One central shaft guides the piston bar of an 8-channel pipette through a brass bush, 17 mm long with a 2.5 mm bore, and play may shift the outer pistons, 31.5 mm from the axis, by at most 0.04 mm. Heights count from the top deck of the plastic block that holds the shaft: a reamed 2 mm hole runs 6.9 mm down from it, a plate with a 2.1 mm hole lies 16.4 to 18.4 mm below it, and the bush's upper end travels up to 32.2 mm above it. A return spring, 3.6 mm inside and 4.5 mm outside, stands on the shaft's upper end within a 4.8 mm tube, pressing with up to 5.8 N, and needs 23 mm of length when its far end is lowest, 57 mm above the deck; with the drive detached, the shaft must stop the bush from being pushed off. One uneven seal can add 22 N mm of tilt, ethanol vapour may reach the shaft, and 6,000 are needed a year.

The allowed tilt sets the fit. A 2.48 mm shank leaves 0.02 mm of play in the bush, and 0.02 / 17 × 31.5 = 0.037 mm at the outer pistons.

The lower part steps down to 2.02 mm, a press fit in the reamed hole, and the shoulder lands on the deck to set the height. This seat runs on for 18.4 mm into the plate's hole, with 0.04 mm round it. That gap keeps the plate off the foot in use, so the shaft relies on the 6.9 mm of plastic alone. This is enough: a tilt of 22 N mm presses on the plastic with at most 6 × 22 / (6.9² × 2.02) = 1.4 MPa. The plate is only a backstop. If the press fit worked loose, the foot could lean by 0.04 mm, 14.5 mm below the middle of the fit, and the outer pistons would shift by 0.04 / 14.5 × 31.5 = 0.09 mm, more than is allowed. A tilt of 22 N mm puts 22 / 0.81 mm³ = 27 MPa on the seat.

The head, 4.5 mm across and 0.8 mm thick, does two jobs: it stops the bush, 0.5 mm beyond its working travel, and it seats the return spring. It still passes inside the 4.8 mm tube.

The head takes only about 2.6 mm of wire, so the shaft is cold headed from stainless 304. Shank, shoulder and seat are then ground together, which keeps them in line.

The model, in CadQuery:

```python
"""Guide shaft. Pressed into the block up to its shoulder; its head stops the bush and seats the return spring.

Z points up from the shaft's foot, 18.4 below the block's deck. Names ending in _Y are heights along the pipette's axis from a zero 29.5 below the deck.
"""

import cadquery as cq

STROKE = 12.7
PLATE_Y = 11.1
DECK_Y = 27.9
DECK_T = 1.6
BLOCK_TOP_Y = DECK_Y + DECK_T
SHAFT_D, SHAFT_PLAY, SHAFT_SEAT_D, SHAFT_HEAD_D, SHAFT_HEAD_H = 2.5, 0.02, 2, 4.5, 0.8
BUSH_L = 17
BUSH_FLANGE = 3.6
BAR_Y = 35.6
BUSH_TOP_Y = BAR_Y - BUSH_FLANGE + BUSH_L
SHAFT_TOP_Y = BUSH_TOP_Y + STROKE + 0.5 + SHAFT_HEAD_H


def turned(*points):
    """A solid of revolution about Z, from (radius, z) points."""
    return cq.Workplane("XZ").polyline(points).close().revolve(360, (0, 0), (0, 1))


r, seat, shoulder, top = (SHAFT_D - SHAFT_PLAY) / 2, SHAFT_SEAT_D / 2 + 0.01, BLOCK_TOP_Y - PLATE_Y, SHAFT_TOP_Y - PLATE_Y

result = turned(
    (0, 0),
    (seat - 0.2, 0),
    (seat, 0.5),
    (seat, shoulder),
    (r, shoulder),
    (r, top - SHAFT_HEAD_H),
    (SHAFT_HEAD_D / 2, top - SHAFT_HEAD_H),
    (SHAFT_HEAD_D / 2, top),
    (0, top),
)
```
